Steel parts and chips are drawn up a sloping stainless bed by magnets beneath it. Along each edge they need a rail that keeps them on; we build 300 a year.

Datum is the end of the curved cheek below, whose top is 25 above the bed and whose inner face the rail must continue. The bed's edge is 28.6 outside that face. M6 x 16 screws come up the bed at 25, 269.3, 513.7 and 758 from the datum, 17.5 outside the face. Under their heads they already pass 12.3 of bed, washer, flange and nut. The bed is straight as far as 762.7 and then bends away on a 508 radius. Guiding is needed over the whole straight.

Expect a 100 N knock at the top edge, and coolant all the time. The rail mustn't hold chips by magnetism.

Work slides along this rail, so its inner face should be smooth, in line with the cheek and free of screw heads.

An angle bent from 2.5 mm stainless 304 gives that: an upright 25 high to match the cheek, and a foot that reaches the bed's edge at 28.6. The screws hold the foot outside the working face. At 2.5 thick it also keeps within the 16 - 12.3 = 3.7 that they leave. Non-magnetic steel lets chips go, and it needs no paint that work would rub off.

A 100 N knock at the top bends the upright at its root. Even if only 50 of its length helps, that is 2500 / 52 = 48 MPa.

The rail is 782.4 long. It starts 0.3 from the cheek, so that the two don't foul, and ends 24.7 beyond the last screw. That carries it 20 past the start of the bend, where the bed has dropped only 0.4. Holes are 7, cut with the blank.

The model, in FreeCAD:

```python
"""Incline guide, about its middle: x runs up the bed, and the end of the cheek lies at x = -391.5. The working face is on y = 0, the bed on z = 0."""

import FreeCAD as App
import Part
from FreeCAD import Vector
from math import cos, radians

BED_W, BED_T = 279.4, 2.5
BOLT_HOLE = 7
WORK_W, GUIDE_H, GUIDE_END, GUIDE_GAP = 222.2, 25, 25, 0.3
INCLINE_GUIDE_L = 783
INCLINE_BOLTS = 4
BODY_W = 235


def folded(width, height, t, x):
    """The section at x of a sheet t thick, bent at the corner to an inside radius of t."""
    r = 2 * t
    mid = cos(radians(45))
    outer = [Vector(x, 0, r), Vector(x, r - r * mid, r - r * mid), Vector(x, r, 0)]
    inner = [Vector(x, r, t), Vector(x, r - t * mid, r - t * mid), Vector(x, t, r)]
    foot = [Vector(x, width, 0), Vector(x, width, t)]
    top = [Vector(x, t, height), Vector(x, 0, height)]
    return Part.Face(Part.Wire([
        Part.LineSegment(top[1], outer[0]).toShape(),
        Part.Arc(*outer).toShape(),
        Part.LineSegment(outer[2], foot[0]).toShape(),
        Part.LineSegment(foot[0], foot[1]).toShape(),
        Part.LineSegment(foot[1], inner[0]).toShape(),
        Part.Arc(*inner).toShape(),
        Part.LineSegment(inner[2], top[0]).toShape(),
        Part.LineSegment(top[0], top[1]).toShape(),
    ]))


WALL_Y = BODY_W / 2
FLANGE_W = (BED_W - BODY_W) / 2
BOLT_Y = WALL_Y + FLANGE_W / 2
INCLINE_SS = [GUIDE_END + k * (INCLINE_GUIDE_L - 2 * GUIDE_END) / (INCLINE_BOLTS - 1) for k in range(INCLINE_BOLTS)]

half = INCLINE_GUIDE_L / 2 - GUIDE_GAP
rail = folded((BED_W - WORK_W) / 2, GUIDE_H, BED_T, -half).extrude(Vector(2 * half, 0, 0))
for s in INCLINE_SS:
    place = Vector(s - INCLINE_GUIDE_L / 2, BOLT_Y - WORK_W / 2, -1)
    rail = rail.cut(Part.makeCylinder(BOLT_HOLE / 2, BED_T + 2, place))

result = rail
Part.show(result)
```
